Under the seat of a ride-on robot lies a light frame. This member ties its two sides together and holds up the seat board.

- Datum: the frame's middle plane. The side members are square aluminium tubes, 25 mm with 2 mm walls; their inner faces lie at ±251 mm, and their axes at ±263.5 mm. The tops of all members must be flush.
- Two posts, 25 mm square, stand under it at ±182.5 mm.
- An adult may drop on the seat: 900 N, in the worst case all on one member, at its middle or at a side member's outer edge.
- The frame has to stay one rigid piece for years of jolts, with nothing to work loose.
- It is covered, but damp air gets in.
- Fifteen a year.

For one rigid piece I weld the frame, so this rail should be of the same stuff as its neighbours: 25 × 25 × 2 mm tube in 6063-T6. That keeps the tops flush and the walls equal at the welds. It is sawn to 502 mm, the gap between the side members.

With 900 N at the middle, between posts 365 mm apart, the moment is 900 × 365 / 4 = 82 Nm. That gives 70 MPa at the weakest section, well under the tube's yield away from the welds, and a sag of 0.8 mm. With 900 N on a side member's outer edge, the load stands 81 mm outside the post: 73 Nm, or 56 MPa, where the welded alloy keeps about 65. This second case is the tighter one, and rules out a wall of 1.5 mm, which would see 70 MPa.

Both ends are welded shut, so a 4 mm hole in the middle of one wall lets the hot air out.

CAD program (FreeCAD, mm):

```python
"""Cross rail. It lies along x, with x = 0 on the frame's middle plane, and is drawn upside down: in the frame its vent hole faces down."""

import FreeCAD as App
import Part
from FreeCAD import Vector

BOX_W = 560
PANEL_T = 4
ROOM_Y = BOX_W / 2 - PANEL_T
TUBE, TUBE_WALL, VENT = 25, 2, 4
RAIL_Y = ROOM_Y - TUBE / 2

CROSS_L = 2 * RAIL_Y - TUBE
length = CROSS_L
bore = TUBE - 2 * TUBE_WALL

tube = Part.makeBox(length, TUBE, TUBE, Vector(-length / 2, -TUBE / 2, -TUBE / 2))
tube = tube.cut(Part.makeBox(length + 2, bore, bore, Vector(-length / 2 - 1, -bore / 2, -bore / 2)))

# both ends are welded shut
vent = Part.makeCylinder(VENT / 2, 2 * TUBE_WALL, Vector(0, 0, TUBE / 2 - 1.5 * TUBE_WALL))
result = tube.cut(vent)
Part.show(result)
```
